- Four M16 bolts hold down a winding machine's headstock and are reached through hand holes in its side walls. Behind each hole this part shuts off belts, chain and motor, so that a hand at the bolt can't touch them.
- Datum: the wall's inner face, the floor's top, and the bolt's centreline.
- The hand hole is 110 mm wide, centred on the bolt, and reaches from 2 to 72 mm above the floor.
- The bolt stands 37 mm inside the wall, with a 30 mm washer. It is 55 mm long with its head and goes in upright through the hole.
- The motor's base plate slides past 69 mm from the wall, and then stands 59 mm to one side of the bolt.
- Load: knocks from a spanner.
- 160 a year.

Wall and floor already close two sides of the space, so the pocket needs only a back, two cheeks and a top.

- **Process:** one blank of 3 mm S235, laser-cut, with three flanges folded at a 6 mm outer radius. It is welded in, then stress-relieved and painted with the headstock.
- **Width:** 116 mm outside gives 110 mm inside, the same as the hand hole, so no ledge catches the spanner. It stays 1 mm clear of the motor's base plate.
- **Height:** 78 mm outside, 75 mm inside. The top clears the hole by 3 mm, and the 55 mm bolt can stand upright above its hole.
- **Depth:** 64 mm. The back's inner face lies 24 mm behind the bolt's centre, 9 mm clear of the washer. Outside, 5 mm remains for the motor's plate to slide past.
- **Open bottom:** the floor closes it, which leaves the bolt's seat free.

CAD program (build123d, mm):

```python
"""Bolt pocket.

The back's outer face lies at z = 0 and the wall's inner face at z = -64; y counts up from the floor's top, x from the bolt's centreline.
"""

from functools import cache
from build123d import *

HAND_HOLE_W = 110
POCKET_H, POCKET_D, POCKET_T = 78, 64, 3


def tray(w, h, depth, t):
    """A sheet whose outer face lies at z = 0, four edges folded down on a radius of one thickness."""
    bend, seam = 2 * t, t + 0.2
    for plane, across, along in ((Plane.XZ, w, h), (Plane.YZ, h, w)):
        with BuildSketch(plane) as fold:
            Rectangle(across, depth, align=(Align.CENTER, Align.MAX))
            fillet(fold.vertices().group_by(Axis.Y)[-1], bend)
            with Locations((0, -t)):
                RectangleRounded(across - 2 * t, 2 * depth, t, align=(Align.CENTER, Align.MAX), mode=Mode.SUBTRACT)
        extrude(fold.sketch, along / 2 - bend, both=True)
        with BuildSketch(plane) as flanges:
            with Locations(*[(s * (across - t) / 2, -bend) for s in (-1, 1)]):
                Rectangle(t, depth - bend, align=(Align.CENTER, Align.MAX))
        extrude(flanges.sketch, along / 2 - seam, both=True)


@cache
def make_bolt_pocket():
    # Shuts a hand hole off from the drive
    with BuildPart() as pocket:
        tray(HAND_HOLE_W + 2 * POCKET_T, 2 * POCKET_H, POCKET_D, POCKET_T)
        split(bisect_by=Plane.XZ, keep=Keep.BOTTOM)
    return pocket.part


result = make_bolt_pocket()
```
